The left end of a glass lampshade hangs on this screw. A caretaker takes it out by hand from inside the shade to change a broken glass. Datum: the shoulder that clamps a decorative disc against the arm's ball end.

- Outward: disc 6.25 mm thick with a 10.2 mm bore, then the ball end, tapped M10 x 1 and 9.5 mm deep.
- Inward: a rubber grommet in the glass, 12.2 mm bore, 22 mm flanges, 8 mm overall. It normally starts 2.75 mm from the datum.
- The glass may be 2 mm longer or shorter than nominal. It must float freely, turn, and never come off.
- Load: 50 N across the axis, up to 8.75 mm from the datum.
- No wires pass here.
- 3,000 a year, one per lamp.

With 2 mm either way on the glass, the grommet can lie anywhere from 0.75 to 12.75 mm from the shoulder. A plain shank 13.5 mm long therefore leaves 0.75 mm free at both extremes, and the glass is never pinched. The shank is 12 mm across, 0.2 mm under the grommet's bore.

The head is 20 mm across, so the grommet cannot slip over it, and 6 mm thick, enough for finger and thumb. Its edges are chamfered by 0.5 mm.

The threaded stub is 13.75 mm long: 6.25 mm through the disc and 7.5 mm into the ball. The shoulder of 12 mm against the 10 mm thread clamps the disc.

No wires pass, so the screw stays solid. At the thread's root the load gives 50 N x 15 mm / 62 mm3 = 12 MPa, far below what C360 brass bears. It is turned from bar in that brass and tumbled to take off burrs.

The part in CadQuery (millimetres):

```python
"""Thumb screw. Its head is knurled."""

import cadquery as cq

LAMP_THREAD = 10
THREAD_DEPTH = 0.7
CHAMFER = 0.5  # on the head's edges
YOKE_HALF = 145
BALL_L = 17
ROSETTE_H = 8.5
FLANGE = 2
SQUEEZE = 0.25
FLOAT = 3
JOURNAL_D = 12
PIVOT_ENTRY = 7.5
HEAD_D = 20
HEAD_H = 6
FIBRE = 3
SHADE_HALF = 117
GLASS = 4
ROSETTE_X = YOKE_HALF - BALL_L - ROSETTE_H
SHOULDER_X = SHADE_HALF + FLANGE - SQUEEZE + FIBRE
RECESS_DEPTH = SHOULDER_X - ROSETTE_X
WASHER_X = SHADE_HALF - GLASS - FLANGE + SQUEEZE
STUB_L = ROSETTE_H - RECESS_DEPTH + PIVOT_ENTRY
SHANK_L = SHOULDER_X - WASHER_X + FLOAT


def stub():
    """The thread that goes through a rosette into its ball, and the shoulder at z = 0."""
    r = LAMP_THREAD / 2
    return [(0, -STUB_L), (r - THREAD_DEPTH, -STUB_L), (r, THREAD_DEPTH - STUB_L), (r, 0), (JOURNAL_D / 2, 0)]


def thumb_screw_section():
    r, top = HEAD_D / 2, SHANK_L + HEAD_H
    return cq.Workplane("XZ").polyline([
        *stub(),
        (JOURNAL_D / 2, SHANK_L),
        (r - CHAMFER, SHANK_L),
        (r, SHANK_L + CHAMFER),
        (r, top - CHAMFER),
        (r - CHAMFER, top),
        (0, top),
    ]).close()


screw = thumb_screw_section().revolve(360, (0, 0, 0), (0, 1, 0))

result = screw
```
